The pressure tube of an air cylinder, clamped between two end covers. The datum is one end face, on the bore axis.
- The far end face is at 164 mm.
- A sliding piston with a rubber seal and an acetal guide ring needs a 32 mm bore.
- Each cover enters the bore with a 31.92 mm spigot, 3 mm long. Behind it a soft gasket, 32.6 mm across when free, seals 3.6 to 4.6 mm inside the end.
- At each end, four M6 screws on a 32.5 mm square enter 15 mm and pull 4.2 kN each.
- Magnetic switches slide in from the ends on two opposite sides, parallel to the sides of the screw square. They need a T-slot 6.4 mm wide and 3 mm high behind a 5.2 mm mouth, and read a 29 mm ring magnet in the piston.
- The body stays within a 50 mm square.
- 10 bar working, 15 bar proof; -10 to 60 °C; greased, dry air.
- 20,000 a year.

The bore, four screw channels and two switch slots all run lengthwise, so one extruded section can hold them. Aluminium 6063-T6 extrudes well and lets the magnet's field through.

The wall is 2.25 mm, also under the slots. At 15 bar it sees 1.5 x 32 / (2 x 2.25) = 11 MPa. Lobes 10 mm wide leave 2 mm of metal outside each M6 thread. Their channels are extruded at 4.5 mm, under the 5 mm tapping size, so a drill can true them. They are drilled 20 mm deep and tapped 18 mm for the 15 mm screw end.

Each bore mouth opens to 33.2 mm over a 1 mm lead-in. That is wider than the free gasket, so the gasket is squeezed in rather than cut. The bore is honed and the barrel hard anodised, which gives the seal and guide ring a smooth, hard track.

The part in FreeCAD (millimetres):

```python
"""Barrel: z = 0 is its middle, so the end faces lie at z = -82 and 82."""

from math import hypot, radians, sqrt, tan
import FreeCAD as App
import Part
from FreeCAD import Vector

bore = 32
stroke = 125
lead_slope = tan(radians(30))
drill_slope, carbide_slope = tan(radians(31)), tan(radians(20))  # height of a 118 and a 140 degree drill point for each mm of radius
barrel_l = stroke + 39
tube_d, lobe_w, lobe_fillet = 36.5, 10, 1
screw_square = 32.5
screw_d = 6
screw_core = 5
channel_d, barrel_core_l, barrel_tap_l = 4.5, 20, 18  # extruded screw channels, drilled true and tapped
lead_l = 1  # lead-in for the seals
slot_w, slot_mouth, slot_wall, slot_top, slot_lip, lip_r = 6.4, 5.2, 1.3, 22.5, 1.2, 0.5  # sensor T-slot
screw_places = [(x * screw_square / 2, y * screw_square / 2) for x, y in ((1, 1), (-1, 1), (-1, -1), (1, -1))]
bottom = -barrel_l / 2
O, X, Z = Vector(0, 0, 0), Vector(1, 0, 0), Vector(0, 0, 1)


def drilled(d, depth, slope=drill_slope):
    """The room that a twist drill leaves below z = 0."""
    point_l = d / 2 * slope
    point = Part.makeCone(0, d / 2, point_l, Vector(0, 0, -depth - point_l))
    return Part.makeCylinder(d / 2, depth, Vector(0, 0, -depth)).fuse(point)


def lobes(angle):
    """A bar with round ends, through two opposite screws."""
    x, r = screw_square * sqrt(2) / 2, lobe_w / 2
    a, b = Vector(-x, -r, bottom), Vector(x, -r, bottom)
    c, d = Vector(x, r, bottom), Vector(-x, r, bottom)
    outline = Part.Wire([
        Part.LineSegment(a, b).toShape(),
        Part.Arc(b, Vector(x + r, 0, bottom), c).toShape(),
        Part.LineSegment(c, d).toShape(),
        Part.Arc(d, Vector(-x - r, 0, bottom), a).toShape(),
    ])
    return Part.Face(outline).extrude(Vector(0, 0, barrel_l)).rotated(O, Z, angle)


def long_edges(shape):
    return [e for e in shape.Edges if len(e.Vertexes) == 2
            and abs(e.Length - barrel_l) < 0.01 and abs(e.BoundBox.ZLength - barrel_l) < 0.01]


# outside
rail_w = slot_w + 2 * slot_wall
rail = Part.makeBox(2 * slot_top, rail_w, barrel_l, Vector(-slot_top, -rail_w / 2, bottom))
barrel = Part.makeCylinder(tube_d / 2, barrel_l, Vector(0, 0, bottom))
barrel = barrel.multiFuse([lobes(45), lobes(-45), rail]).removeSplitter()
barrel = barrel.makeFillet(lobe_fillet, [
    e for e in long_edges(barrel)
    if abs(hypot(e.CenterOfMass.x, e.CenterOfMass.y) - tube_d / 2) < 0.01])

# sensor slots
slot = Part.makeBox(slot_top - slot_lip - tube_d / 2, slot_w, barrel_l, Vector(tube_d / 2, -slot_w / 2, bottom))
mouth = Part.makeBox(slot_top, slot_mouth, barrel_l, Vector(tube_d / 2, -slot_mouth / 2, bottom))
slot = slot.fuse(mouth).removeSplitter()
barrel = barrel.cut(slot).cut(slot.rotated(O, Z, 180)).removeSplitter()
barrel = barrel.makeFillet(lip_r, [
    e for e in long_edges(barrel) if abs(abs(e.CenterOfMass.x) - slot_top) < 0.01])

# bore and screw channels
barrel = barrel.cut(Part.makeCylinder(bore / 2, barrel_l, Vector(0, 0, bottom)))
for x, y in screw_places:
    barrel = barrel.cut(Part.makeCylinder(channel_d / 2, barrel_l, Vector(x, y, bottom)))

# both ends
cuts = [Part.makeCone(bore / 2, bore / 2 + lead_l * lead_slope, lead_l, Vector(0, 0, barrel_l / 2 - lead_l))]
for x, y in screw_places:
    cuts.append(Part.makeCylinder(screw_d / 2, barrel_tap_l, Vector(x, y, barrel_l / 2 - barrel_tap_l)))
    cuts.append(drilled(screw_core, barrel_core_l, carbide_slope).translated(Vector(x, y, barrel_l / 2)))
for tool in cuts:
    barrel = barrel.cut(tool).cut(tool.rotated(O, X, 180))

result = barrel.removeSplitter()
Part.show(result)
```
